- Insulates one side of a motor coil from its steel tooth and from the next coil, which may be another phase.
- Datum: shaft axis, tooth along x.
- Tooth: 12 mm wide from radius 39.5 to 56, 120 mm long. Plastic caps carry its flanks on for 3 mm at each end before they round over.
- The slot's middle plane lies 15° from the tooth's axis. Finished coils stand about 1.3 mm apart across it.
- The coil is wound onto the tooth with the insulation already in place. Its inner width is 12.5 mm.
- Voltage: inverter on mains up to 480 V. Hottest spot 145 °C, potted in epoxy.
- 48,000 a year.

The coil's inner width leaves 0.25 mm a side, which sets the thickness. A class F polyester laminate does the job; it is die-cut flat and folded over a warm form.

One strip goes right round the coil side. It covers the tooth's flank, turns out along the shoe and the yoke, and ends in two flaps. During winding the flaps stand open. Afterwards they fold along the slot's middle, and the long one covers the short one by about 3.3 mm, so no bare edge faces the next coil. Two neighbours put two long flaps, 0.5 mm of film, between phases.

The length is 126 mm: the stack plus 3 mm over each cap, as far as the cap's flank is straight. That covers the sharp end of the steel.

CAD program (CadQuery, mm):

```python
"""Slot liner. It goes right round one side of a coil, and laps both end caps. Its flaps are held open for winding; then they lap each other and part the phases."""

import math
import cadquery as cq

TEETH = 12
STACK_L = 120
TOOTH_W = 12
TOOTH_TIP = 39.5
TOOTH_ROOT = 56
LINER_T, LINER_OVERHANG, LINER_LAP, LINER_PLAY = 0.25, 3, 3.5, 0.05
LINER_L = STACK_L + 2 * LINER_OVERHANG

HALF_PITCH = math.radians(180 / TEETH)
COIL_FROM = TOOTH_TIP + LINER_T


def slot_side(x, gap):
    """The point at x, beside the tooth that lies along x, which is gap short of the slot's middle."""
    return x, x * math.tan(HALF_PITCH) - gap / math.cos(HALF_PITCH)


def liner_section(depth):
    """The corners of a liner, at this depth below its outside: short flap, tip wing, flank, root wing, long flap."""
    tip, root, flank = TOOTH_TIP + depth, TOOTH_ROOT - depth, TOOTH_W / 2 + depth
    long, short = LINER_PLAY + depth, 2 * LINER_PLAY + LINER_T + depth
    lean = depth * math.sin(HALF_PITCH)
    bends = [slot_side(tip, short), (tip, flank), (root, flank), slot_side(root, long)]
    return [slot_side(TOOTH_TIP + LINER_LAP + lean, short), *bends, slot_side(COIL_FROM + lean, long)]


liner = (
    cq.Workplane("XY")
    .polyline(liner_section(0) + liner_section(LINER_T)[::-1])
    .close()
    .extrude(LINER_L / 2, both=True)
)

for depth in (0, LINER_T):
    bends = [cq.Vector(x, y, 0) for x, y in liner_section(depth)[1:-1]]
    liner = (
        liner.edges("|Z")
        .filter(lambda e: any((e.Center() - bend).Length < 0.001 for bend in bends))
        .fillet(2 * LINER_T - depth)
    )

result = liner
```
